- Closes the right side of a robot arm's shoulder, over cables and plugs. It comes off for service.
- Datum: x forward from the base axis, z up from the floor, y from the middle plane (right is negative).
- It seats on a machined aluminium rim at y = -82. The rim's outline is R66 about (50, 375), R107 about (62, 333), R253 about (181, 248) at the rear, a hollow R200 about (272, 228) in front, and a straight foot at z = 213.5 with square corners at x = ±72, to which the sides drop straight from the arcs. The rim is 5.5 mm wide, with 12.5 mm bosses round the screws.
- M4 tapped holes (x, z): (±64, 221), (77.3, 296.9), (111, 377.1), (50, 436), (-43.3, 350.2), (-61.8, 290.8). Each screw pulls 1.5 kN.
- A foam gasket 2 mm thick lies inside the screws and wants about a third of squeeze.
- Leads reach y = -97.3. Nothing may pass y = -125.
- Splashes and dust, IP54; 10 to 40 °C.
- 1,000 a year.

A shallow, curved shell with seven screw seats, needed a thousand times a year, suits injection moulding. PC-ABS takes knocks and needs no paint.

The wall is 2.8 mm. The outer face stands at y = -102, so its inside at -99.2 clears the leads by about 2 mm. The curved sides rise almost straight for 7 mm and then slope in by 23 mm under large radii, which also frees them from the mould; the straight foot has draft only.

A plastic seat would creep under 1.5 kN. Each screw therefore gets a 6.38 mm hole for a pressed-in steel sleeve of 6.5 mm, through a floor 4 mm thick. The screw heads sit in pockets that open to the outside, so the mould needs no slides for them.

The gasket's bed is 1.3 mm deep, which squeezes 2 mm of foam by 35%. A 1.3 mm lip round the edge and a pad round each hole bear on the rim and fix that squeeze.

The model, in CadQuery:

```python
"""Right shoulder cover. It is drawn on the left, at positive y, and mirrored to the right at the end."""

import math
import cadquery as cq

J2_X, J2_Z = 50, 375  # shoulder axis, ahead of the base axis and above the floor
BED = 1.3
LIP, COLLAR = 1.3, 0.7  # what a cover seats on: outside the bed, and round each screw
LIMITER_D, LIMITER_FLANGE = 6.5, 8  # sleeve of an M4 cover screw
LIMITER_TIGHT = 0.12
SHELL = 2.8  # wall of the moulded covers


def polar(radius, angle, centre=(0, 0)):
    return centre[0] + radius * math.cos(math.radians(angle)), centre[1] + radius * math.sin(math.radians(angle))


def oblong(u0, u1, v0, v1, r):
    return [(u1 - r, v0 + r, r), (u1 - r, v1 - r, r), (u0 + r, v1 - r, r), (u0 + r, v0 + r, r)]


def stadium(a, b, r):
    return [(*a, r), (*b, r)]


CHEEK_RIM = 82
SCREW_IN = 6.5  # cover screws from the outline
J2_AT = (J2_X, J2_Z)
CHEEK_FRONT, CHEEK_TOP, CHEEK_NAPE, CHEEK_REAR = (272, 228, -200), (*J2_AT, 66), (62, 333, 107), (181, 248, 253)
COVER_Z = 213.5


def cheek(bottom, r):
    return [(72 - r, bottom + r, r), CHEEK_FRONT, CHEEK_TOP, CHEEK_NAPE, CHEEK_REAR, (r - 72, bottom + r, r)]


def on_rim(circle, angle, inset=SCREW_IN):
    """A place inside the outline on one of its circles, and the outward direction there."""
    return (*polar(abs(circle[2] - inset), angle, circle), angle if circle[2] > 0 else angle + 180)


SHOULDER_SCREWS = [
    (64, 221, 0),
    on_rim(CHEEK_FRONT, 160.5),
    on_rim(CHEEK_TOP, 2, 5),
    on_rim(CHEEK_TOP, 90, 5),
    on_rim(CHEEK_REAR, 155.5),
    on_rim(CHEEK_REAR, 170),
    (-64, 221, 180),
]


def arcs(circles, inset=0):
    """Start, middle and end of the arc on each circle of an outline."""
    normals = []
    for (u0, v0, r0), (u1, v1, r1) in zip(circles, circles[1:] + circles[:1]):
        normals.append(math.degrees(math.atan2(v1 - v0, u1 - u0) - math.acos((r0 - r1) / math.hypot(u1 - u0, v1 - v0))))
    found = []
    for (u, v, r), a, b in zip(circles, normals[-1:] + normals, normals):
        sweep = (b - a) % 360 if r >= 0 else -((a - b) % 360)
        found.append([polar(r - inset, t, (u, v)) for t in (a, a + sweep / 2, b)])
    return found


def outline(circles, level, inset=0):
    bends = arcs(circles, inset)
    profile = cq.Workplane("XZ", origin=(0, level, 0)).moveTo(*bends[0][0])
    for (_, middle, end), following in zip(bends, bends[1:] + bends[:1]):
        profile = profile.threePointArc(middle, end).lineTo(*following[0])
    return profile.close()


def prism(circles, start, end, inset=0):
    return outline(circles, start, inset).extrude(start - end)  # the normal of XZ is -y


def stepped(circles, levels):
    """A ruled loft through (level, inset, edge radius) copies of one outline."""
    wires = [outline(circles, level, inset).val() for level, inset, _ in levels]
    solid = cq.Workplane(obj=cq.Solid.makeLoft(wires, True))
    for level, _, r in levels:
        if r:
            solid = solid.edges().filter(lambda e: abs(e.Center().y - level) < 1e-4).fillet(r)
    return solid


def one(body):
    return cq.Workplane(obj=max(body.solids().vals(), key=lambda s: s.Volume()))


SHOULDER_CROWN = [(89, 0.2, 7), (102, 23, 28)]  # y, inset, edge radius
LUG_T = 4  # under the flange of a cover screw's sleeve


def crown(side, rim, levels, wall):
    """A cover's outside, or with a wall its inside, which runs past the rim."""
    knee = [(y - wall * 0.55, inset + wall, max(r - wall, 1)) for y, inset, r in levels[:-1]]
    y, inset, r = levels[-1]
    return stepped(side, [(rim - bool(wall), wall, 0), *knee, (y - wall, inset + wall * 0.3, max(r - wall, 1))])


def end_wall(x0, z0, rim, wall):
    return stepped(oblong(x0 + wall, 400, z0 + wall, 800, 2), [(rim - 2, 0, 0), (rim + 38, 1.2, 0)])


def shoulder_shell(wall=0):
    return one(crown(cheek(150, 30), CHEEK_RIM, SHOULDER_CROWN, wall).intersect(end_wall(-400, COVER_Z, CHEEK_RIM, wall)))


def notches(wall=0):
    """The open pockets for the screws' heads, or with a wall the bosses round them."""
    start = CHEEK_RIM if wall else CHEEK_RIM + LUG_T
    return [
        stepped(stadium((u, v), polar(16, way, (u, v)), LIMITER_FLANGE / 2 + 0.3 + wall), [(start, 0, 0), (start + 40, -0.9, 0)])
        for u, v, way in SHOULDER_SCREWS
    ]


def collars():
    """Outlines of the pads round the screws. They run out to the lip, so the gasket passes inside every hole."""
    return [stadium((u, v), polar(16, way, (u, v)), LIMITER_D / 2 + COLLAR) for u, v, way in SHOULDER_SCREWS]


def cover_outside():
    outside = shoulder_shell()
    for notch in notches():
        outside = outside.cut(notch)
    holes = (
        cq.Workplane("XZ", origin=(0, CHEEK_RIM - 1, 0))
        .pushPoints([p[:2] for p in SHOULDER_SCREWS])
        .circle((LIMITER_D - LIMITER_TIGHT) / 2)
        .extrude(-(LUG_T + 2))
    )
    return one(outside.cut(holes))


def cover_room():
    bed = prism(cheek(COVER_Z, 8), CHEEK_RIM - 2, CHEEK_RIM + BED, LIP)
    for collar in collars():
        bed = bed.cut(prism(collar, CHEEK_RIM - 3, CHEEK_RIM + LUG_T))
    room = shoulder_shell(SHELL)
    for boss in notches(2.2):
        room = room.cut(boss)
    return one(room.union(one(bed)))


result = cover_outside().cut(cover_room()).mirror("XZ")
```
